Each wrist joint of a robot arm ends in an open aluminium barrel, 88 mm across, with its electronics just inside. It needs a lid that a technician can take off with one key. Heights are from the axis of the barrel's side branch. The barrel's rim slopes: 9 high opposite the branch, 20 at the middle and 44 over the branch. A foam strip, 4 wide and 1.5 thick, lies along it. Three M3 threaded spacers end at a height of 44.6, on a radius of 34, at 60, 180 and 300° from the branch. The circuit board is 76 across, and its wiring reaches a height of 46. The lid must keep out dust and splashes and survive knocks; 450 a year are required.

The sloping rim makes this a deep, lopsided shell, which moulding gives in one shot. ABS takes knocks and comes out in its final colour.

The wall is 2.4, and about 1.5 round the screw pockets. The top is at 51, so its inside, at 48.6, clears the wiring. The sides lean by 1.5° to leave the mould, and the top edge has a 5 mm radius.

The lower edge follows the rim 1 mm above it. Once the lid rests on its three spacers, that gap squeezes the foam from 1.5 to 1 opposite the branch, and to about 0.8 over it, where the rim slopes by 37°, whatever the force on the screws.

Each screw sits in a pocket 7 across at its floor, which is 2.4 thick and lands on the spacer at 44.6. The pockets are 4 deep, so the M3 button heads lie below the surface. Their walls widen towards the top and release with the rest.

CAD program (FreeCAD, mm):

```python
"""Small cap."""

import math

import FreeCAD as App
import Part
from FreeCAD import Vector

Z = Vector(0, 0, 1)
CLEARANCE = {3: 3.4, 4: 4.5, 5: 5.5, 6: 6.6, 8: 9}
BEARINGS = {6702: (15, 21, 4, 17), 6703: (17, 23, 4, 19), 6704: (20, 27, 4, 22.6), 6805: (25, 37, 7, 28.8), 6806: (30, 42, 7, 33.8)}
BOARD = 1.6
CAP_WALL = 2.4
CAP_DRAFT = 1.5
CAP_SEAM = 1
CAP_SCREW_POCKET = 7
PROUD = 2
POSTS = (60, 180, 300)
BOARD_UP = 28

# Heights inside are measured from the reducer's front face.
bearing = 6704
barrel = 88
face = 56  # from the stub's axis to the output end
crown = 51  # from the stub's axis to the top of the cap
rim = (9, 20, 44)  # height of the sloping rim: far from the stub, at the axis, over the stub
cap_round = 5
posts = 34  # radius of the cap screws
post = 10  # length of the spacers over the board
can = (61, 4, 57)  # diameter, flange, end

radius = barrel / 2
front = -face - PROUD
bearing_width = BEARINGS[bearing][2]
deck = can[2] + max(bearing_width, 5) + 1
cap_seat = front + deck + BOARD_UP + BOARD + post


def polar(radius, angle, z=0):
    return Vector(radius * math.cos(math.radians(angle)), radius * math.sin(math.radians(angle)), z)


def above_rim(lift=0):
    """All that lies over a housing's sloping rim."""
    r, (low, middle, high) = radius, rim
    y = -2 * r
    start = Vector(-r - 0.5, y, low + lift)
    end = Vector(r - 1, y, high + lift)
    arc = Part.Arc(start, Vector(0, y, middle + lift), end).toShape()
    beyond = end + arc.tangentAt(arc.LastParameter) * 40
    outline = Part.makePolygon([
        end,
        beyond,
        Vector(beyond.x, y, 3 * r),
        Vector(-3 * r, y, 3 * r),
        Vector(-3 * r, y, low + lift),
        start,
    ])
    section = Part.Face(Part.Wire([arc] + outline.Edges))
    return section.extrude(Vector(0, 4 * r, 0))


def cap_body(inset, bottom):
    """A cap's drafted, round-edged outside, or the same shape set in by so much."""
    lean = math.tan(math.radians(CAP_DRAFT))
    r, top = radius - inset, crown - inset
    body = Part.makeCone(r + lean * (rim[0] - bottom), r - lean * (top - rim[0]), top - bottom, Vector(0, 0, bottom))
    top_edge = [e for e in body.Edges if abs(e.CenterOfMass.z - top) < 1e-4]
    body = body.makeFillet(cap_round - inset, top_edge)
    return body.rotated(Vector(0, 0, 0), Z, 180)


def cap_pockets(wall):
    """The three screw pockets, grown by a wall's thickness."""
    floor = cap_seat + CAP_WALL - wall
    r = CAP_SCREW_POCKET / 2 + wall * 0.6
    return [Part.makeCone(r, r + 0.5, 15, polar(posts, a, floor)) for a in POSTS]


room = cap_body(CAP_WALL, -1).cut(cap_pockets(CAP_WALL))

cap = cap_body(0, 0).cut(room)
cap = cap.common(above_rim(CAP_SEAM))
cap = cap.cut(cap_pockets(0))
cap = cap.cut([Part.makeCylinder(CLEARANCE[3] / 2, CAP_WALL + 0.4, polar(posts, a, cap_seat - 0.2)) for a in POSTS])

result = cap.removeSplitter()
Part.show(result)
```
